This piece carries one robot finger on the palm frame. Datum is the knuckle axis: x toward the back of the hand, z toward the fingertip.

- The finger's fork has 6.4 mm between its cheeks. Its 2.47 mm pin runs in two bushes: 3.5 mm seat, 1.6 mm long, 0.35 mm flange.
- A coupler, 1.5 mm thick with a 4.2 mm eye, swings on a 2.02 mm dowel at x -4.56, z -3.08.
- The frame has a slot 5.65 mm wide, floor at x -3.5, from z -12 down to -28. Through its floor come M2 screws at z -14.5 and -22.5 and a 2 mm dowel at -18.5.
- A rocking servo reaches x -0.1 below z -20.

In the pinch the knuckle pin pulls 230 N along +z and 40 N toward the palm; the coupler's dowel presses 70 N down and 35 N back. Indoor use. 2,000 a year.

The foot decides the material. Between slot floor and servo there are only 3.4 mm, so I make it 3 mm thick and 5.6 mm wide. The pins bend it with 0.8 N m; across the first screw hole, 5.4 mm³, that is at most 170 MPa with the pull. 7075-T6 carries that several times over.

With two 0.35 mm flanges that width fills 6.3 of the fork's 6.4 mm. A 2.4 mm slit lets the coupler in and leaves two cheeks of 1.6 mm, the full length of a bush. The knuckle boss is 5.6 mm across, with 1.05 mm of wall round the bush; the dowel's eye has 1.1 mm.

The outline is milled from the side in one setting with both cross holes, so they stay parallel, and the slit is sawn. The foot is then tapped M2 right through and reamed for its dowel in a jig. Edges have a 0.3 mm lead-in.

The model, in FreeCAD:

```python
"""Knuckle bracket."""

import math

import FreeCAD as App
import Part
from FreeCAD import Vector


def polar(radius, degrees):
    angle = math.radians(degrees)
    return complex(radius * math.cos(angle), radius * math.sin(angle))


DOWEL = 2
LEAD_IN = 0.3
BUSH_D = 3.5
BOSS_R = 2.8
EYE_R = 2.1
SLIT = 2.4
FORK_W = 5.6
ANCHOR = polar(5.5, 214)  # the coupler's pin on the bracket
BRACKET_L = 25
BRACKET_SCREWS = (-14.5, -22.5)
BRACKET_DOWEL = -18.5
BRACKET_SEAT, BRACKET_TOP = -3.5, -0.5


def xz(point, y=0):
    return Vector(point.real, y, point.imag)


def heading(point):
    return math.degrees(math.atan2(point.imag, point.real))


def face_of(corners):
    """A face from corners (start, middle, end of an arc), with straight lines between them."""
    edges = []
    for (start, middle, end), (following, _, _) in zip(corners, corners[1:] + corners[:1]):
        if abs(end - start) > 1e-6:
            edges.append(Part.Arc(xz(start), xz(middle), xz(end)).toShape())
        if abs(following - end) > 1e-6:
            edges.append(Part.LineSegment(xz(end), xz(following)).toShape())
    return Part.Face(Part.Wire(edges))


def lever(*eyes):
    """The outline of a belt laid anticlockwise round eyes (centre, radius); a negative radius is a hollow."""
    normals = [
        heading(b - a) - math.degrees(math.acos((r - s) / abs(b - a)))
        for (a, r), (b, s) in zip(eyes, eyes[1:] + eyes[:1])
    ]
    arcs = []
    for k, (centre, radius) in enumerate(eyes):
        wrap = (normals[k] - normals[k - 1]) % math.copysign(360, radius)
        arcs.append(tuple(centre + polar(radius, normals[k - 1] + wrap * f) for f in (0, 0.5, 1)))
    return face_of(arcs)


def across(face, width):
    """A side view (x, z), drawn out to both sides."""
    return face.translated(Vector(0, -width / 2, 0)).extrude(Vector(0, width, 0))


def peg(at, way, diameter, length, draft=0):
    """A round boss or hole that starts at a point, and with draft widens on its way."""
    if draft:
        wider = length * math.tan(math.radians(draft))
        return Part.makeCone(diameter / 2, diameter / 2 + wider, length, at, way)
    return Part.makeCylinder(diameter / 2, length, at, way)


X = Vector(1, 0, 0)
Y = Vector(0, 1, 0)


def pin_holes(link, width, *holes):
    """Holes (centre, diameter) right through a link, with a lead-in on both faces."""
    for centre, diameter in holes:
        link = link.cut(peg(xz(centre, -width), Y, diameter, 2 * width))
        for side in (1, -1):
            link = link.cut(peg(xz(centre, side * (width / 2 - LEAD_IN)), Y * side, diameter, 1, 45))
    return link


def tongue(profile, width):
    """A link that goes into a fork, with a lead-in all round both faces."""
    blank = across(profile, width)
    rims = [e for e in blank.Edges if abs(abs(e.CenterOfMass.y) - width / 2) < 1e-4]
    return blank.makeChamfer(LEAD_IN, rims)


foot = [(complex(x, 0.4 - BRACKET_L), 0.4) for x in (BRACKET_SEAT + 0.4, BRACKET_TOP - 0.4)]
necks = (complex(BRACKET_SEAT - 3.2, -9), -3.2), (complex(BRACKET_TOP + 2.6, -5.1), -2.6)
blank = tongue(lever((0j, BOSS_R), (ANCHOR, EYE_R), necks[0], *foot, necks[1]), FORK_W)
bracket = blank.cut(Part.makeBox(20, SLIT, 10.6, Vector(-10, -SLIT / 2, -5.6)))
bracket = pin_holes(bracket, FORK_W, (0j, BUSH_D), (ANCHOR, DOWEL))
for along in BRACKET_SCREWS:
    bracket = bracket.cut(peg(Vector(BRACKET_SEAT, 0, along), X, 2, 4))
bracket = bracket.cut(peg(Vector(BRACKET_SEAT, 0, BRACKET_DOWEL), X, DOWEL, 4))

result = bracket.removeSplitter()
Part.show(result)
```
